A truck shows its state by a green dome lamp at each side of the mast. The bracket holds one lamp upright beside the mast's steel rail. The rail's outer face is the datum.

- The rail has two M5 threads, 11 mm deep, level with each other and 28 mm apart.
- The lamp is 66 mm across and sits on a 22 mm threaded stem. Its nut is 27 mm across flats, and the stem with its socket reaches 20 mm below the seat.
- The lamp must stay 5 mm or more from the rail.
- Nothing may reach further out than 100 mm, where the truck's bumper ends.
- A person may lean on the lamp's outer edge with 100 N.
- Left and right lamps should use the same piece.
- 600 a year.

An angle from 3 mm S235 does this with one bend: a shelf for the lamp and a leg that screws to the rail. It is laser-cut and bent, 54 mm wide.

The lamp's hole is 22.3 mm and lies 42 mm out. The lamp then clears the rail by 9 mm and ends at 75 mm, well inside the bumper. The nut also stays clear of the bend. The shelf is 72 mm long. Its two outer corners are rounded to 20 mm. Square ones would stand 40 mm from the lamp's axis, 7 mm past its rim, and at 1.75 m above the floor they could cut a person's face. The rounded ones reach 32 mm from the axis and lie under the lamp.

Leaning with 100 N at the lamp's edge bends the angle at its root with 7.2 N m. A section of 54 × 3 mm sees 89 MPa, far below yield.

The two 5.5 mm screw holes lie 37 mm below the seat, under the end of the lamp's stem, so a key reaches them. The bracket is symmetrical, and turned round it fits the other side.

The model, in FreeCAD:

```python
"""Lamp bracket. Stands on the rail's back at y = 0; its shelf, at z = 0, reaches toward +y."""

import math
import FreeCAD as App
import Part
from FreeCAD import Vector

MAST_Y = 398
BUTTON_HOLE = 22.3
LAMP_AT, LAMP_BRACKET_T = (224, 440, 1745), 3
LAMP_SCREWS = [(LAMP_AT[0] - 14, 1708), (LAMP_AT[0] + 14, 1708)]

CLEAR = {3: 3.4, 4: 4.5, 5: 5.5, 6: 6.6, 8: 9, 10: 11, 12: 13.5, 16: 17.5}

WIDTH, DEPTH, HEIGHT = 54, 72, 50
BEND_R = 6  # outside of the bend


def bend(r):
    """The quarter arc of the bend at radius r, from the shelf to the back."""
    k = r * math.sqrt(0.5)
    return Part.Arc(
        Vector(-WIDTH / 2, BEND_R, r - BEND_R),
        Vector(-WIDTH / 2, BEND_R - k, k - BEND_R),
        Vector(-WIDTH / 2, BEND_R - r, -BEND_R),
    ).toShape()


def line(a, b):
    """A straight edge of the section, between two (y, z) points."""
    return Part.LineSegment(Vector(-WIDTH / 2, *a), Vector(-WIDTH / 2, *b)).toShape()


t = LAMP_BRACKET_T
section = Part.Wire([
    line((DEPTH, 0), (BEND_R, 0)),
    bend(BEND_R),
    line((0, -BEND_R), (0, -HEIGHT)),
    line((0, -HEIGHT), (t, -HEIGHT)),
    line((t, -HEIGHT), (t, -BEND_R)),
    bend(BEND_R - t),
    line((BEND_R, -t), (DEPTH, -t)),
    line((DEPTH, -t), (DEPTH, 0)),
])
bracket = Part.Face(section).extrude(Vector(WIDTH, 0, 0))

corners = [
    e for e in bracket.Edges
    if abs(e.CenterOfMass.y - DEPTH) < 1e-4 and abs(abs(e.CenterOfMass.x) - WIDTH / 2) < 1e-4
]
bracket = bracket.makeFillet(20, corners)  # keeps the shelf's corners under the lamp

holes = [Part.makeCylinder(BUTTON_HOLE / 2, t + 2, Vector(0, LAMP_AT[1] - MAST_Y, -t - 1))]
for x, z in LAMP_SCREWS:
    at = Vector(x - LAMP_AT[0], -1, z - LAMP_AT[2])
    holes.append(Part.makeCylinder(CLEAR[5] / 2, t + 2, at, Vector(0, 1, 0)))
bracket = bracket.cut(holes)

result = bracket
Part.show(result)
```
